A coolant nozzle on a lathe tool holder is aimed by swivelling a steel ball. This part holds the ball in the holder's front face.

All depths run back from that face. The part sits in a plain bore, 10 H7 and 12 deep, with a mouth chamfered to 10.4 and a 5 mm coolant drilling behind. The ball is 7 mm in diameter with 4.5 mm between its two flats, and its centre lies 1 mm deep. It has to go in from the front by hand pressure before the part is fitted, swivel 45 degrees each way, and keep its aim by friction.

Coolant at 10 bar pushes with about 80 N on the whole nozzle and 40 N on the ball. Neither may come out or leak, yet a worn nozzle must pull out by the ball. The part itself may not stand proud of the face. Yearly need: 3,000, with no money for a mould.

The part must spring for the ball and grip a steel bore, so I turn it from acetal rod. One chucking cuts both fits.

The socket is 6.92 mm across, 0.08 under the ball; that squeeze seals it and holds the aim. The lip at the face is 6.6 mm wide, so the ball snaps past it by nearly 0.4 mm. For that the front collar must open by 0.19 mm a side. Its outside is 9.9 mm, so once it is in the bore it has only 0.05 mm a side to move, and pressure can't push the ball out.

Behind the collar a land 10.1 mm in diameter, from 4 to 11.3 mm deep, is pressed into the bore, where it holds and seals. Its end tapers to 9.6 mm as a lead-in. The part is 12 mm long, so it bottoms flush with the face. A 6 mm throat leaves the coolant drilling clear.

The part in CadQuery (millimetres):

```python
"""Nozzle seat. Origin: the middle of the front face."""

import cadquery as cq

BALL_D = 7
BALL_SUNK = 1
SEAT_L, LAND_D, LAND_LEAD, LEAD_D = 12, 10.1, 0.7, 9.6  # the pressed land holds and seals; an M4 screw in the ball draws the nozzle out
COLLAR_D, COLLAR_L = 9.9, 4  # the collar springs round the ball, and the bore keeps it from letting go
SEAT_THROAT, BALL_GRIP = 6, 0.08  # the ball snaps in from the front, against a solid cup
SEAT_OUTSIDE = [(COLLAR_D, 0), (COLLAR_D, LAND_LEAD - COLLAR_L), (LAND_D, -COLLAR_L), (LAND_D, LAND_LEAD - SEAT_L), (LEAD_D, -SEAT_L)]
SOCKET_R = (BALL_D - BALL_GRIP) / 2

socket = cq.Workplane("XY").sphere(SOCKET_R).translate((0, 0, -BALL_SUNK))
seat = (
    cq.Workplane("XZ")
    .polyline([(0, 0), *[(d / 2, z) for d, z in SEAT_OUTSIDE], (0, -SEAT_L)])
    .close()
    .revolve(360, (0, 0, 0), (0, 1, 0))
    .faces(">Z")
    .workplane(origin=(0, 0, 0))
    .hole(SEAT_THROAT)
    .cut(socket)
)

result = seat
```
